Inside a prosthetic hand a small belt runs on the side of the chassis, under a soft skin. Cover it, so that the skin cannot touch it. Datum: the input pulley's axis at the chassis face, x forward, z up, in mm.

- The motor pulley's axis is at x -15.3, z -13.3. Both pulleys are 11.6 across, and the motor's shaft ends 5.4 over the face.
- A bearing bracket is centred on the input axis, 22.6 long in the direction of the belt, 8.5 wide and 8.9 high. Its screw heads reach 9.5.
- Fastening points: M2 threads, 4.2 deep, at (0, -15.6) and (-16.5, 0.9).
- Two screws with 3.8 heads stand 10.8 from the motor's axis, square to the belt. They must stay in reach.
- The skin leaves 12 over the face, and must not be worn by edges.
- Gripped objects press on it through the skin.
- 300 a year, -5 to 60 °C.

The skin rubs on this part, so it is a dome with smooth sides that narrows toward the top. It stands 10.8 mm over the chassis. With a 1.2 mm wall, 0.7 mm remains over the bracket, and 0.5 mm over its screw heads, where the inside is cut back.

The rim of the flat top is rounded to about 1.2 mm, which leaves the wall its thickness. A sharp rim would be almost square over the bracket's end, and would wear the skin.

Powder printing holds only about 0.3 mm. Without the cuts inside, 0.1 mm would remain over the screw heads, and even less beside the corner of the bracket's far end near (10, 3.6). Such gaps can vanish, and the cover then rests on the bracket. So the inside is cut back by 0.4 mm over both heads, and by about 0.5 mm beside that corner, where the gap is then about 0.4 mm at its narrowest. The rest of the end is not cut, as the wall is thinner there; at least 0.8 mm of wall remains at the cuts.

The outline follows what is inside: it wraps the motor's pulley, the input pulley and the bracket's far end. Round the motor it is 8 mm in radius at the base, so the two screw heads, which begin 8.9 mm out, stay outside. The belt can be tensioned with the cover on.

Two flat lugs, 1.6 mm thick, stand out on either side of the belt, with 2.3 mm holes for M2 screws. An M2 × 5 screw then enters the chassis by 3.4 mm.

A free-form dome with a thin, even wall suits powder printing in PA12. It needs no tool at 300 a year, and the material is tough enough to flex under a grip and spring back.

CAD program (CadQuery, mm):

```python
"""Belt cover, drawn in its place in the hand: the brief's datum lies at x 6.5, y 17.6, z 32.6, and y points away from the chassis."""

import math
import cadquery as cq


def toward(start, length, degrees):
    return start[0] + length * math.cos(math.radians(degrees)), start[1] + length * math.sin(math.radians(degrees))


O = (0, 0)
SECTOR = (0.8, 31, -0.4, 0.06)
PINION = (0.8, 9, 0.4, 0.04)
LARGE_GEAR, SMALL_GEAR = (0.5, 52, -0.3, 0.04), (0.5, 12, 0.3, 0.03)
BELT_PITCH = 2.032
BELT_TEETH = 36
PULLEY_TEETH = 16
PINION_WAY, MOTOR_WAY = -60, 221
DRUM_WAY = PINION_WAY + 4 * 360 / LARGE_GEAR[1]
FINGER_AT = (-15, 55)
PINION_AT = toward(FINGER_AT, SECTOR[0] * (SECTOR[1] + PINION[1]) / 2, PINION_WAY)
DRUM_AT = toward(PINION_AT, LARGE_GEAR[0] * (LARGE_GEAR[1] + SMALL_GEAR[1]) / 2, DRUM_WAY)
MOTOR_AT = toward(DRUM_AT, (BELT_TEETH - PULLEY_TEETH) * BELT_PITCH / 2, MOTOR_WAY)
BELT_FACE = 17.6
BELT_COVER_Y = 28.4
COVER_WALL = 1.2
BRACKET_FOOT = (8.6, 1.55)
BRACKET_SCREWS, BRACKET_DOWELS = ([toward(toward(DRUM_AT, k * BRACKET_FOOT[0], MOTOR_WAY), k * BRACKET_FOOT[1], MOTOR_WAY + side) for k in (-1, 1)] for side in (-90, 90))
BELT_COVER_SCREWS = [(6.5, 17), (-10, 33.5)]
COVER_ROOF, COVER_RELIEF = BELT_COVER_Y - COVER_WALL, 0.4  # the flat top of the room inside, and how far it is cut back over the bracket's screw heads
CORNER_RELIEF = toward(BRACKET_SCREWS[0], 0.8, MOTOR_WAY + 120), 5  # beside the corner of the bracket's far end: place, across
BELT_COVER = [(y, [(*MOTOR_AT, motor), (*DRUM_AT, drum), (*BRACKET_SCREWS[0], end), (*BRACKET_DOWELS[0], end), (*DRUM_AT, drum)])
              for y, motor, drum, end in ((BELT_FACE, 8, 8.2, 4.6), (23.5, 7.4, 7.8, 4.6), (BELT_COVER_Y, 3, 6.8, 4.3))]
# The outside's rounded rim: it goes on from the sides and ends level with the flat top
BELT_COVER_RIM = [(y, [(x, h, r) for (x, h, _), r in zip(BELT_COVER[0][1], (motor, drum, end, end, drum))])
                  for y, motor, drum, end in ((COVER_ROOF, 4.4, 7.1, 4.4), (27.8, 3.6, 6.8, 4.2), (28.23, 2.7, 6.27, 3.73), (BELT_COVER_Y, 1.8, 5.6, 3.1))]


def band(circles):
    """The lines and arcs of a band laid anticlockwise round circles (x, y, r)."""
    pairs = list(zip(circles, circles[1:] + circles[:1]))
    ways = [math.degrees(math.atan2(b[1] - a[1], b[0] - a[0]) - math.acos((a[2] - b[2]) / math.dist(a[:2], b[:2]))) for a, b in pairs]
    edges = []
    for k, (a, b) in enumerate(pairs):
        sweep = (ways[k] - ways[k - 1]) % 360
        edges.append(cq.Edge.makeThreePointArc(*(cq.Vector(*toward(a, a[2], ways[k - 1] + sweep * f)) for f in (0, 0.5, 1))))
        edges.append(cq.Edge.makeLine(cq.Vector(*toward(a, a[2], ways[k])), cq.Vector(*toward(b, b[2], ways[k]))))
    return edges


def holes(mouths, y, d, depth):
    """Tools for flat-ended holes, from their mouths at y away from the chassis."""
    return cq.Workplane("XZ", origin=(0, y, 0)).pushPoints(mouths).circle(d / 2).extrude(-depth)


def cover_body(stations, inset=0.0):
    """A dome through its stations; with an inset, the room inside it."""
    sections = []
    motor = stations[0][1][0]
    middle = cq.Vector((motor[0] + DRUM_AT[0]) / 2, (motor[1] + DRUM_AT[1]) / 2 + 2)
    for k, (y, circles) in enumerate(stations):
        y += inset * ((k == 0) * -0.2 - (k == len(stations) - 1))
        rim = cq.Wire.assembleEdges(band([(x, h, r - inset) for x, h, r in circles]))
        fine = rim.positions([i / 360 for i in range(360)])
        points = []
        for a in range(0, 360, 10):
            ray = cq.Vector(*toward(O, 1, a))
            p = max(fine, key=lambda q: (q - middle).normalized().dot(ray))
            points.append(cq.Vector(p.x, y, p.y))
        spline = cq.Edge.makeSpline(points, periodic=True, parameters=list(range(37)))
        sections.append(cq.Wire.assembleEdges([spline]))
    return cq.Workplane(obj=cq.Solid.makeLoft(sections))


(x0, z0), (x1, z1) = BELT_COVER_SCREWS
screw_strip = (
    cq.Workplane("XZ", origin=((x0 + x1) / 2, BELT_FACE, (z0 + z1) / 2))
    .slot2D(math.dist(*BELT_COVER_SCREWS) + 5.6, 5.6, math.degrees(math.atan2(z1 - z0, x1 - x0)))
    .extrude(-1.6)
)

cover = (
    cover_body(BELT_COVER[:2] + BELT_COVER_RIM[:1])
    .union(cover_body(BELT_COVER_RIM))  # the skin rubs on this rim
    .union(screw_strip)
    .cut(cover_body(BELT_COVER, COVER_WALL))
    # Room for the scatter of the print, so that the cover never rests on the bracket
    .cut(holes([CORNER_RELIEF[0]], BELT_COVER[1][0], CORNER_RELIEF[1], COVER_ROOF - BELT_COVER[1][0]))
    .cut(holes(BRACKET_SCREWS, COVER_ROOF - 1, 3.8 + 2 * COVER_RELIEF, 1 + COVER_RELIEF))
    .cut(holes(BELT_COVER_SCREWS, BELT_FACE, 2.3, 2))
)

result = cover
```
